Job: join a pool cleaner to its hose so that the hose can turn without twisting the cleaner.

Zero is the hose-side face of a PTFE thrust ring, 52 mm outside and 2 mm thick; negative is toward the cleaner.

- Hose side: a standard 38 mm male cuff, entering 22 mm, held by friction.
- Bearing: a fixed ASA sleeve from -2 to -34 mm. Its bore tapers from 34.4 to 33.7 mm.
- Retention: a split ring, 3 mm thick, 31.4 mm bore and 39.2 mm outside, sits just beyond the sleeve and must turn with your part.
- Beyond the ring, a 40 mm bore gives room down to -45 mm.

The water way must be at least 25 mm. Suction reaches 0.3 bar, and the owner hauls the cleaner out with 100 N on the hose. Friction should stay under 50 N mm. Chlorinated water is the only lubricant. Make 40,000 a year.

Chlorine rules out acetal, the usual bearing plastic. PP stands it, moulds cheaply and runs against a different plastic in the sleeve.

A 34 mm journal fills the sleeve with 0.2 mm of radial play. I let the flange touch the PTFE only out to radius 19.6 mm, from the ring's bore at 17.3 mm, and relieve the rest by 0.3 mm. This face is also the seal, so suction acts out to about its middle and pulls the part down with π × 18.5² × 0.03 = 32 N. Friction is then 32 × 0.08 × 18.5 = 47 N mm, only just under the limit.

A groove 0.9 mm deep and 3.3 mm long takes the split ring. The 1.9 mm wall behind it carries the 100 N at 0.6 MPa in tension.

The hose socket is 22 mm deep, tapers from 38 to 37.4 mm, and has two saw-tooth rings 0.2 mm high that bite the cuff. The bore narrows no further than 27.5 mm. Three ribs outside give a hand some grip.

CAD program (build123d, mm):

```python
"""Hose connector."""

import math
from build123d import *

CORE_DRAFT = 0.6
SLIP = 0.15
HOUSING_AT = 604
HOUSING_TOP = 636
JOURNAL_R = 17
JOURNAL_BORE_R = 14.2
JOURNAL_FLOAT = 0.4
JOURNAL_NOSE = 3.6
RETAINER_THICK = 3
RETAINER_GROOVE = 0.9
RING_R = 26
RING_THICK = 2
THRUST_R = 19.6
THRUST_RELIEF = 0.3
CONNECTOR_AT = HOUSING_TOP + RING_THICK
CONNECTOR_TOP, CONNECTOR_R, CONNECTOR_RIB_R, CONNECTOR_RIBS, CONNECTOR_PITCH = 663, 20.9, 22.6, 3, 6.4
CUFF_D, CUFF_DEEP, CUFF_TAPER, CUFF_RING, CUFF_RINGS_AT = 38, 22, 0.3, 0.2, (6, 14)  # mates with the male cuff of a 38 mm (1.5 in) pool hose


def tan(degrees):
    return math.tan(math.radians(degrees))


def journal_r(station):
    return JOURNAL_R - (CONNECTOR_AT - station) * tan(CORE_DRAFT)


GROOVE_TOP = HOUSING_AT - JOURNAL_FLOAT + SLIP
GROOVE_END = GROOVE_TOP - RETAINER_THICK - 2 * SLIP
GROOVE_R = journal_r(GROOVE_END) - RETAINER_GROOVE

high, floor = CONNECTOR_TOP - CONNECTOR_AT, CONNECTOR_TOP - CONNECTOR_AT - CUFF_DEEP
upper, lower, end = (station - CONNECTOR_AT for station in (GROOVE_TOP, GROOVE_END, GROOVE_END - JOURNAL_NOSE))

def socket(depth):
    return CUFF_D / 2 - CUFF_TAPER * depth / CUFF_DEEP

# two saw-tooth rings in the socket bite into the cuff
rings = [point for depth in CUFF_RINGS_AT for point in ((socket(depth - 2), high - depth + 2), (socket(depth) - CUFF_RING, high - depth),
                                                        (socket(depth), high - depth - 0.2))]
journal = [(GROOVE_R - 0.4, end), (journal_r(GROOVE_END - 1.2), lower - 1.2), (journal_r(GROOVE_END), lower), (GROOVE_R, lower), (GROOVE_R, upper),
           (journal_r(GROOVE_TOP), upper), (JOURNAL_R, 0), (THRUST_R, 0), (THRUST_R + 0.3, THRUST_RELIEF), (RING_R, THRUST_RELIEF)]
with BuildPart() as connector:
    with BuildSketch(Plane.XZ):
        with BuildLine():
            Polyline((CONNECTOR_R, high), (CUFF_D / 2 + 0.5, high), (socket(1), high - 1), *rings, (socket(CUFF_DEEP), floor),
                     (JOURNAL_BORE_R + 1.5, floor), (JOURNAL_BORE_R, floor - 1.5), (JOURNAL_BORE_R + end * tan(CORE_DRAFT), end), *journal,
                     (RING_R, 1.9), (CONNECTOR_R, 3.6), close=True)
        make_face()
        with Locations([(CONNECTOR_RIB_R - 2.2, high - 2.6 - k * CONNECTOR_PITCH) for k in range(CONNECTOR_RIBS)]):
            with BuildSketch(mode=Mode.PRIVATE) as bead:
                Circle(2.2)
                Rectangle(3, 6, align=(Align.MIN, Align.CENTER), mode=Mode.INTERSECT)
            add(bead.sketch)
    revolve(axis=Axis.Z)

result = connector.part
```
